Servo motor shaft, 4,500 rpm. Stations in mm from the motor's mounting face, rearward positive:

- Pinion, pressed in from the front end at −63.5: stub 15.03 × 9, waist, then shank 12.03 from −29 to −13.5. A 4 mm pin crosses at −21.5.
- Oil seal, 22 bore: −59.3 to −52.3.
- Bearing 25 × 12: −42 to −30, clamped by an M25 × 1.5 nut, 7 wide, ahead of it.
- Brake hub, bore 28.05: 11 to 27, key 8 × 7 × 14 centred at 19.5.
- Rotor pack, bore 28.05: 31 to 91, tab 3.9 wide reaching in to radius 12.3; a 4 mm shrunk ring of 28 bore at each end.
- Bearing 15 × 11: 137 to 148.
- Resolver rotor, bore 12.51: 159 to 188; two M3 set screws at 185.5, 90° apart.

A 36 bore surrounds it from −22 to 6.5. Peak: 13.5 N·m, 2,100 N sideways at −73.5, 740 N thrust. 2,000 a year.

Everything must slide on from one end or the other, so the diameters fall away from a 32 mm collar: 25 and 22 forward; 28, 21, 15 and 12.5 rearward. The collar's two faces locate the front bearing and the brake hub.

42CrMo4 is turned from bar and ground on its seats. The seal's land is induction-hardened, because the lip rubs there at 5 m/s.

The front end is bored 15 for the pinion's stub and 12 for its shank, leaving 3.5 mm of wall behind the lead-in. The highest bending stress is in the thread relief, 22.7 outside and 12 inside: 2,100 N × 31.7 mm gives 63 MPa.

The seat for hub and pack is 28.08, a 0.03 press. The 21 neck ends in a shoulder for the rear bearing, and a step at 159 sets the resolver's rotor. Both keyways and the resolver's flat face the same way, so they are milled in one setting. The pin hole is drilled later, through shaft and pinion together.

The model, in FreeCAD:

```python
"""Shaft."""

import math
import FreeCAD as App
import Part
from FreeCAD import Vector

BEARING_FIT = 0.005  # k5 journals
RING_FIT = 0.08
SEAL_D = 22
SHAFT_FRONT = -63.5
STUB_D = 15
STUB_BORE_L = 11.5
SHANK_D, SHANK_L = 12, 50
PIN_D = 4
PIN_AT = -21.5
FRONT_BEARING, FRONT_BEARING_AT = (25, 47, 12, 32), -42  # 6005, both rings clamped
REAR_BEARING, REAR_BEARING_AT = (15, 35, 11, 21.4), 137  # 6202, floating
FRONT_BEARING_END = FRONT_BEARING_AT + FRONT_BEARING[2]
REAR_BEARING_END = REAR_BEARING_AT + REAR_BEARING[2]
NUT_THREAD = 25
NUT_PITCH = 1.5
THREAD_START, RELIEF_D, RELIEF_W, RELIEF_END = -50.5, 22.7, 2.5, -41.8
SHEETS = 120
SHEET_T = 0.5
STACK_AT = 31
STACK = SHEETS * SHEET_T
STACK_END = STACK_AT + STACK
CORE_SEAT_D, CORE_KEY_W, CORE_KEY_DEEP = 28, 4, 2
RING_T = 4
COLLAR_D, NECK_D = 32, 21
KEY_W = 8
KEY_H = 7
KEY_L = 14
KEY_AT = 19.5
KEYWAY_SHAFT = 4
HUB_START = 11
RESOLVER_AT = 158
RESOLVER_ROTOR_L = 29
RESOLVER_SEAT_D = 12.5
RESOLVER_FLAT = 0.5
RESOLVER_FLAT_L = 5.5
RESOLVER_ROTOR_AT = RESOLVER_AT + 1  # the resolver's mounting size, within 0.25
RESOLVER_ROTOR_END = RESOLVER_ROTOR_AT + RESOLVER_ROTOR_L
SHAFT_END = RESOLVER_ROTOR_END


def lean(angle, length):
    """How far a face with that draft moves over the length."""
    return length * math.tan(math.radians(angle))


def contour(rows):
    """The corners of a closed turned outline in the XZ plane, from rows of (diameter, station[, chamfer])."""
    points = [Vector(row[0] / 2, 0, row[1]) for row in rows]
    corners = []
    for i, (row, point) in enumerate(zip(rows, points)):
        if len(row) == 3:
            corners += [point + (other - point).normalize() * row[2] for other in (points[i - 1], points[(i + 1) % len(rows)])]
        else:
            corners.append(point)
    return corners


def half_section(rows):
    corners = contour(rows)
    return Part.Face(Part.makePolygon(corners + corners[:1]))


def drill_point(d):
    return d / 2 / math.tan(math.radians(59))


def keyway(start, end, width, floor):
    """Cutter of a round-ended keyway along Z, between its end centres, upward from the floor."""
    r = width / 2
    a, b = Vector(-r, floor, start), Vector(-r, floor, end)
    c, d = Vector(r, floor, end), Vector(r, floor, start)
    outline = Part.Wire([
        Part.LineSegment(a, b).toShape(),
        Part.Arc(b, Vector(0, floor, end + r), c).toShape(),
        Part.LineSegment(c, d).toShape(),
        Part.Arc(d, Vector(0, floor, start - r), a).toShape(),
    ])
    return Part.Face(outline).extrude(Vector(0, KEY_H, 0))


SHANK_BORE_L = SHANK_L + 2
CORE_SEAT_END = STACK_END + RING_T + 1
FRONT_JOURNAL, REAR_JOURNAL, CORE_SEAT = FRONT_BEARING[0] + BEARING_FIT, REAR_BEARING[0] + BEARING_FIT, CORE_SEAT_D + RING_FIT
RELIEF_START = RELIEF_END - RELIEF_W
SHAFT_ROWS = [(SEAL_D - 2.4, SHAFT_FRONT), (SEAL_D, SHAFT_FRONT + 1.6), (SEAL_D, THREAD_START), (NUT_THREAD, THREAD_START + NUT_PITCH), (NUT_THREAD, RELIEF_START),
              (RELIEF_D, RELIEF_START), (RELIEF_D, RELIEF_END), (FRONT_JOURNAL, RELIEF_END), (FRONT_JOURNAL, FRONT_BEARING_END),
              (COLLAR_D, FRONT_BEARING_END, 0.5), (COLLAR_D, HUB_START, 0.3), (CORE_SEAT, HUB_START), (CORE_SEAT, CORE_SEAT_END, 0.8), (NECK_D, CORE_SEAT_END),
              (NECK_D, REAR_BEARING_AT, 0.3), (REAR_JOURNAL, REAR_BEARING_AT), (REAR_JOURNAL, REAR_BEARING_END + 2),
              (REAR_BEARING[0] - 0.4, REAR_BEARING_END + 3), (REAR_BEARING[0] - 0.4, RESOLVER_ROTOR_AT), (RESOLVER_SEAT_D, RESOLVER_ROTOR_AT), (RESOLVER_SEAT_D, SHAFT_END, 0.5)]
CENTRE_D, MOUTH_CHAMFER = 5, 0.3  # 60 degree centre in the rear end; lead-in of the pinion's bore
BORE_ROWS = [(0, SHAFT_FRONT + SHANK_BORE_L + drill_point(SHANK_D)), (SHANK_D, SHAFT_FRONT + SHANK_BORE_L), (SHANK_D, SHAFT_FRONT + STUB_BORE_L),
             (STUB_D, SHAFT_FRONT + STUB_BORE_L), (STUB_D, SHAFT_FRONT, MOUTH_CHAMFER)]
CENTRE_ROWS = [(CENTRE_D, SHAFT_END), (0, SHAFT_END - lean(60, CENTRE_D / 2))]


def make_shaft():
    shaft = half_section(BORE_ROWS + SHAFT_ROWS + CENTRE_ROWS).revolve(Vector(0, 0, 0), Vector(0, 0, 1), 360)
    # both keyways, the resolver's flat and the pin hole open upward
    key_reach = (KEY_L - KEY_W) / 2
    hub_keyway = keyway(KEY_AT - key_reach, KEY_AT + key_reach, KEY_W, CORE_SEAT_D / 2 - KEYWAY_SHAFT)
    core_keyway = keyway(STACK_AT, CORE_SEAT_END, CORE_KEY_W, CORE_SEAT_D / 2 - CORE_KEY_DEEP)
    flat = Part.makeBox(RESOLVER_SEAT_D, KEY_H, 2 * RESOLVER_FLAT_L,
                        Vector(-RESOLVER_SEAT_D / 2, RESOLVER_SEAT_D / 2 - RESOLVER_FLAT, SHAFT_END - RESOLVER_FLAT_L))
    pin_hole = Part.makeCylinder(PIN_D / 2, 2 * COLLAR_D, Vector(0, -COLLAR_D, PIN_AT), Vector(0, 1, 0))
    for cutter in (hub_keyway, core_keyway, flat, pin_hole):
        shaft = shaft.cut(cutter)
    return shaft


result = make_shaft()
Part.show(result)
```
